- A cord drum in a toy's spring motor is open at one end. This part closes it: it keeps the cord on the drum and separates cord from spring.
- Datum: the drum's axis, with z 0 at the face toward the spring.
- The drum's arbor, 5 mm across, runs right through. The hollow cord barrel, 13.2 mm outside and at least 10.4 mm clear inside, ends at z 1. A slit for the cord's knot opens at that end and must be shut.
- A fixed guard of 9.25 mm radius surrounds it. The cord is 0.8 mm thick and must not slip past, even when slack.
- The spring's pocket, 9 mm in radius, begins 0.3 mm below z 0.
- It turns with the drum, about four turns each way. The cord pushes it only lightly sideways.
- 200,000 a year.

A disc of 9 mm radius and 1 mm thickness fills the space between spring and barrel. It leaves 0.25 mm to the guard, less than a third of the cord's thickness, so a slack loop stays on the drum.

It has to hold on a smooth arbor without a screw or glue. The bore is 0.16 mm tight on 5 mm, and PP is soft enough to stretch over that. One millimetre of disc would grip poorly and could tilt, so a hub 6.8 mm across carries the bore on for another 1.6 mm inside the barrel. A lead-in at the hub's end starts the press, and the barrel's end is the stop, which shuts the knot's slit.

It is moulded with the gate on the hub's end. The stub left there lies inside the barrel and rubs on nothing.

The part in FreeCAD (millimetres):

```python
"""Spring cover. The spool's second cheek. It is pressed onto the arbor up to the barrel, and shuts in the spring on one side and the cord's knot on the other."""

import math
import FreeCAD as App
import Part
from FreeCAD import Vector

TIGHT = 0.08  # of press fits in mouldings
SHAFT_D = 2
COVER_T = 1
COVER_HUB = (6.8, 1.6)
COVER_TIGHT = 0.16
CHEEK_R = 9
ARBOR_D = 5


def post(x, y, z0, z1, d, draft=0.6):
    """An upright round from z0, where it is d across, widening with draft toward z1."""
    height = abs(z1 - z0)
    base, way = Vector(x, y, z0), Vector(0, 0, z1 - z0)
    if not draft:
        return Part.makeCylinder(d / 2, height, base, way)
    end = d / 2 + height * math.tan(math.radians(draft))
    return Part.makeCone(d / 2, end, height, base, way)


def press_bore(z0, z1, d=SHAFT_D, tight=TIGHT):
    """A tight hole for a shaft d across, with a lead-in at z0."""
    r, way = (d - tight) / 2, math.copysign(0.3, z1 - z0)
    axis = Vector(0, 0, way)
    lead_in = Part.makeCone(r + 0.2, r, abs(way), Vector(0, 0, z0), axis)
    bore = Part.makeCylinder(r, abs(z1 - z0 - way), Vector(0, 0, z0 + way), axis)
    return lead_in.fuse(bore)


cover = Part.makeCylinder(CHEEK_R, COVER_T)
cover = cover.makeChamfer(0.2, [e for e in cover.Edges if e.CenterOfMass.z < 0.01])
cover = cover.fuse(post(0, 0, COVER_T + COVER_HUB[1], COVER_T, COVER_HUB[0])).removeSplitter()
cover = cover.cut(press_bore(COVER_T + COVER_HUB[1], 0, ARBOR_D, COVER_TIGHT))

result = cover.removeSplitter()
Part.show(result)
```
